We need the ring that joins a gripper's finger collar to its housing, 500 a year. Stations run rearward from the collar's front face, angles from the top finger, counter-clockwise seen from behind.

- Collar: 43.2 mm spigot, ending at station 22, but a full round only to 16; from there back three feet of it stand, at 60, 180 and 300°. The ring starts behind its flare, which ends at 14.9.
- Housing: 52 mm outside, 49.2 mm bore, front face at 22. A notch 2.1 mm wide at 290° runs back to station 27; a 2 × 4 mm pin in your part must key it.
- Three posts at 60, 180 and 300° on a 19 mm radius have shoulders at station 24 and 4.75 × 1.7 mm spigots. M3 screws through them clamp your part to the collar.
- A slide moves inside. It reaches radius 22.2 at station 24 and 22.8 from 25.4 back, but leaves 6 mm radius free about points at radius 21.4 on the posts' angles.
- The fingers' rollers, at 0, 120 and 240°, swing out to radius 22.2 at station 24 and 23.0 at 26.2.

The drive pulls on this joint with up to 90 N. Rain and washing.

The part is round but for its three clamping points, so I turn it from 6061-T6 tube and anodise it against the wet. Outside it tapers from 45.2 mm up to the housing's 52 mm. The 43.3 mm bore and 49.1 mm spigot each leave 0.1 mm on the diameter, so the ring centres housing on collar.

A 2 mm web between stations 22 and 24 takes the clamping. A full web would block the slide, so it is milled away to three round-ended lugs, 6.6 mm wide. Each has a 4.8 mm hole; the post's 1.7 mm spigot ends inside it, and the shoulder clamps. Between the lugs the opening is 45.2 mm, 0.4 mm clear of the slide on the radius. Behind the web it is 46.6 mm, which leaves 0.5 mm to the slide, 0.3 mm to the rollers and a spigot wall of 1.25 mm. The key pin is pressed into a 1.98 mm hole in that wall.

The part in FreeCAD (millimetres):

```python
"""Nose."""

import math
import FreeCAD as App
import Part
from FreeCAD import Vector

POSTS = (60, 180, 300)  # midway between the fingers
LEAD_IN = 0.3
SLIP = 0.025
PIN_GRIP = 0.02  # holes for pressed pins are reamed so much under
COLLAR_SPIGOT = 21.6
NOSE_Z = 15
NOSE_R = 22.6
HOUSING_Z = 22
HOUSING_R = 26
MOUTH_R = 24.6
NOSE_SPIGOT = MOUTH_R - 2 * SLIP
WEB_END, NOSE_END, NOSE_ROOM, NOSE_BORE, NOSE_WINDOW, NOSE_WINDOW_Z, LOBE_R, LOBE_FILLET = 24, 28, 23.3, 15, 22.6, 21.7, 3.3, 1.6
POST_R = 19
SPACER_SEAT = 4.8
KEY_ANGLE = 290
KEY_Z = 25.7
KEY_D = 2


def polar(r, angle):
    return r * math.cos(math.radians(angle)), r * math.sin(math.radians(angle))


def eased(points):
    """A profile with its chamfers worked in."""
    out = []
    for k, point in enumerate(points):
        if len(point) == 2:
            out.append(point)
            continue
        for other in (points[k - 1], points[k + 1]):
            share = point[2] / math.dist(point[:2], other[:2])
            out.append((point[0] + share * (other[0] - point[0]), point[1] + share * (other[1] - point[1])))
    return out


def half_section(*profiles):
    """The face to revolve: profiles of (radius, station), one after the other, ending where they began."""
    points = [point for profile in profiles for point in eased(profile)]
    return Part.Face(Part.makePolygon([Vector(r, 0, z) for r, z in points]))


def lobed(r, corner):
    """A round room that leaves a lobe standing at each post."""
    # centre of a corner fillet, along and across the lobe
    across = LOBE_R + corner
    along = math.sqrt((r - corner) ** 2 - across ** 2)
    centre = Vector(along, across, 0)
    rim = centre * (r / (r - corner))
    middle = centre + (centre.normalize() + Vector(0, -1, 0)).normalize() * corner if False else None
    turn = (math.degrees(math.atan2(across, along)) - 90) / 2
    dx, dy = polar(corner, turn)
    middle = Vector(along + dx, across + dy, 0)

    edges = []
    for angle in POSTS:
        rotation = App.Rotation(Vector(0, 0, 1), angle)

        def at(x, y):
            return rotation.multVec(Vector(x, y, 0))

        edges += [
            Part.Arc(at(rim.x, -rim.y), at(middle.x, -middle.y), at(along, -LOBE_R)).toShape(),
            Part.LineSegment(at(along, -LOBE_R), at(POST_R, -LOBE_R)).toShape(),
            Part.Arc(at(POST_R, -LOBE_R), at(POST_R - LOBE_R, 0), at(POST_R, LOBE_R)).toShape(),
            Part.LineSegment(at(POST_R, LOBE_R), at(along, LOBE_R)).toShape(),
            Part.Arc(at(along, LOBE_R), at(middle.x, middle.y), at(rim.x, rim.y)).toShape(),
        ]
        # along the rim to the next lobe
        step = 360 / len(POSTS)
        following = App.Rotation(Vector(0, 0, 1), angle + step).multVec(Vector(rim.x, -rim.y, 0))
        edges.append(Part.Arc(at(rim.x, rim.y), at(*polar(r, step / 2)), following).toShape())
    return Part.Face(Part.Wire(edges))


NOSE_OUTSIDE = [(NOSE_R, NOSE_Z), (HOUSING_R, HOUSING_Z), (NOSE_SPIGOT, HOUSING_Z), (NOSE_SPIGOT, NOSE_END, 0.5), (NOSE_ROOM, NOSE_END)]
NOSE_INSIDE = [(NOSE_ROOM, WEB_END), (NOSE_BORE, WEB_END), (NOSE_BORE, HOUSING_Z), (COLLAR_SPIGOT + 2 * SLIP, HOUSING_Z),
               (COLLAR_SPIGOT + 2 * SLIP, NOSE_Z, LEAD_IN), (NOSE_R, NOSE_Z)]

nose = half_section(NOSE_OUTSIDE, NOSE_INSIDE).revolve(Vector(0, 0, 0), Vector(0, 0, 1), 360)
room = lobed(NOSE_WINDOW, LOBE_FILLET).translated(Vector(0, 0, NOSE_WINDOW_Z))
nose = nose.cut(room.extrude(Vector(0, 0, NOSE_END)))
for angle in POSTS:
    nose = nose.cut(Part.makeCylinder(SPACER_SEAT / 2, 6, Vector(*polar(POST_R, angle), WEB_END - 3)))
nose = nose.cut(Part.makeCylinder((KEY_D - PIN_GRIP) / 2, 6, Vector(*polar(NOSE_WINDOW - 1, KEY_ANGLE), KEY_Z),
                                  Vector(*polar(1, KEY_ANGLE), 0)))

result = nose.removeSplitter()
Part.show(result)
```
